- An earthed guard round the live terminals on the air side of an ion source. It must draw off for service, and its removal must open an interlock.
- Datum: the air face of the feedthrough plate, against which it ends.
- Far end: a round panel 160.7 mm across and 6 mm thick, its outer face 166 mm from the datum. Four radial M3 threads lie at mid-thickness, at 45° and every 90°.
- A switch lever near the plate is fully pressed by a wall 80.5 mm from the axis.
- A flange with a 172 mm bore surrounds the first 24.8 mm and must slide over the part and its M3 pan heads, 2.4 mm high.
- Inside: RF at 1.8 MHz and 1,100 V, reaching 74 mm from the axis, and DC at 1,200 V.
- Baked at 150 °C; made 40 times a year.

A plain tube, open at both ends, does all of this: the plate closes one end and the panel the other. I turn it from aluminium 6063 tube, which shields RF well, is not magnetic and is light to draw off by hand.

The bore is 161 mm. It slides over the panel with 0.3 mm of play and presses the switch, and it stays 6.5 mm from the nearest live RF part. A 2 mm wall makes the outside 165 mm. With the screw heads that is 169.8 mm, so the flange passes with 1.1 mm all round.

At 166 mm long it reaches from the plate to the panel's outer face. Four 3.4 mm holes, 3 mm from the end, take the M3 screws. Once they are out, the can slides straight back, and it clears the switch while its edge is still deep in the flange, before a finger can enter.

CAD program (FreeCAD, mm):

```python
"""Can. z = 0 is the end at the panel's outer face; the brief's datum, the plate's air face, is at z = 166."""

import FreeCAD as App
import Part
from FreeCAD import Vector
import math


def angles(n, start):
    return [start + 360 * i / n for i in range(n)]


CLEAR = {2: 2.4, 3: 3.4, 4: 4.5, 5: 5.3, 6: 6.6, 8: 9}
CAN_D, CAN_BORE, CAN_TAP, CAN_ANGLES, PANEL_D, PANEL_T = 165, 161, 7, angles(4, 45), 160.7, 6
PILLAR_L = 160
CAN_L = PILLAR_L + PANEL_T


def disc(d, z0, z1, bore):
    outer = Part.makeCylinder(d / 2, z1 - z0, Vector(0, 0, z0))
    return outer.cut(Part.makeCylinder(bore / 2, z1 - z0, Vector(0, 0, z0)))


def holes(r, turns, z, d, depth):
    cutters = []
    for a in turns:
        out = Vector(math.cos(math.radians(a)), math.sin(math.radians(a)), 0)
        cutters.append(Part.makeCylinder(d / 2, depth, out * r + Vector(0, 0, z), out))
    return cutters


part = disc(CAN_D, 0, CAN_L, CAN_BORE)
part = part.cut(holes(PANEL_D / 2, CAN_ANGLES, PANEL_T / 2, CLEAR[3], CAN_TAP))

result = part
Part.show(result)
```
